When someone lifts a long walking robot by its middle, the box-shaped segment held is bent by about 20 N·m. The box's thin end walls can't take that. This part carries it from the hinge in front to the hinge behind, inside the box.

Heights are from the box's underside:
- The end walls' inner faces are 96 mm apart.
- The hinges are bolted through the walls with M4 screws on the centre line: at 36 and 52 mm in front, at 40.5 and 56.5 mm behind. Each hinge's post covers 15 mm above and below the middle of its screws.
- The cover's inner face is at 66.5 mm.
- A plug and its cables rise from the board in the middle, and need 60 mm of length free up to 48 mm.

Three a year. The robot should stay light.

The load is bending in one upright plane, so I mill a flat beam from 8 mm 6061, standing on edge. Milling also makes the ends square and exactly 96 mm apart, which matters because the screws pull the walls against them.

The top is at 64 mm, 2.5 mm under the cover. Over the plug the beam arches, with its underside at 50 mm, which leaves a section 14 mm high: 20,000 / (8 × 14² / 6) = 77 MPa. That is under a third of the yield, so there is no need to make it thicker.

At each end a leg 14 mm long reaches down as far as the hinge's post, so the wall is backed over the whole post height. Two M4 threads, 9 mm deep, go into each end face. Radii of 6 mm join the legs to the arch, where the bending turns the corner.

The part in build123d (millimetres):

```python
"""Spine."""

from build123d import *

DECK_Z = 107
FRONT = (1, 0, 0)
BACK = (-1, 0, 0)
TOP = (Align.CENTER, Align.CENTER, Align.MAX)
THREAD_PITCH = {2: 0.4, 3: 0.5, 4: 0.7}
BRIDGE_Z = 132
STRIP_T = 3
BEARING_STRIP_T = 4
POST_H = 30
HINGE_FLANGE_T = 1
STRIP_GAP = 0.5
STEP = STRIP_T + HINGE_FLANGE_T + STRIP_GAP  # the hinge behind is bolted on this much higher than the one in front
LOW_MID = BRIDGE_Z + BEARING_STRIP_T + POST_H / 2
HIGH_MID = LOW_MID + STEP
ROOT_HALF = 8
BOX_L = 100
CHASSIS_T = 2
SPINE_T, SPINE_TOP, SPINE_ARCH, SPINE_LEG, SPINE_R, SPINE_TAP = 8, 171, 14, 14, 6, 9
SPINE_HALF = BOX_L / 2 - CHASSIS_T


def mouths(spots, out):
    return Locations(*[Plane(spot, z_dir=out).location for spot in spots])


def drilled(spots, out, d, depth):
    with mouths(spots, out):
        Cylinder(d / 2, depth, align=TOP, mode=Mode.SUBTRACT)


def core_depth(size, depth):
    return depth + 3 * THREAD_PITCH[size]


def tapped(spots, out, size, depth):
    """A blind thread, with its tap drill three pitches deeper."""
    drilled(spots, out, size, depth)
    drilled(spots, out, size - THREAD_PITCH[size], core_depth(size, depth))


def root_spots(mid):
    return [(0, mid + s * ROOT_HALF) for s in (1, -1)]


WALL_HOLES = {FRONT: root_spots(LOW_MID - DECK_Z), BACK: root_spots(HIGH_MID - DECK_Z)}


def spine_outline():
    """Drawn flat: x forward along the box, y the height above the ground the robot stands on; the box's underside is at y = 107 (DECK_Z). It arches over the board's plug."""
    inner, arch = SPINE_HALF - SPINE_LEG, SPINE_TOP - SPINE_ARCH
    front, back = (mid - POST_H / 2 for mid in (LOW_MID, HIGH_MID))
    with BuildSketch() as outline:
        Polygon((-SPINE_HALF, back), (-inner, back), (-inner, arch), (inner, arch), (inner, front), (SPINE_HALF, front), (SPINE_HALF, SPINE_TOP), (-SPINE_HALF, SPINE_TOP), align=None)
        fillet(outline.vertices().filter_by_position(Axis.Y, arch - 0.1, arch + 0.1), SPINE_R)
    return outline.sketch


SPINE_TAPS = {way: [(way[0] * SPINE_HALF, DECK_Z + z, SPINE_T / 2) for _, z in spots] for way, spots in WALL_HOLES.items()}

with BuildPart() as part:
    extrude(spine_outline(), SPINE_T)
    for way, spots in SPINE_TAPS.items():
        tapped(spots, way, 4, SPINE_TAP)

result = part.part
```
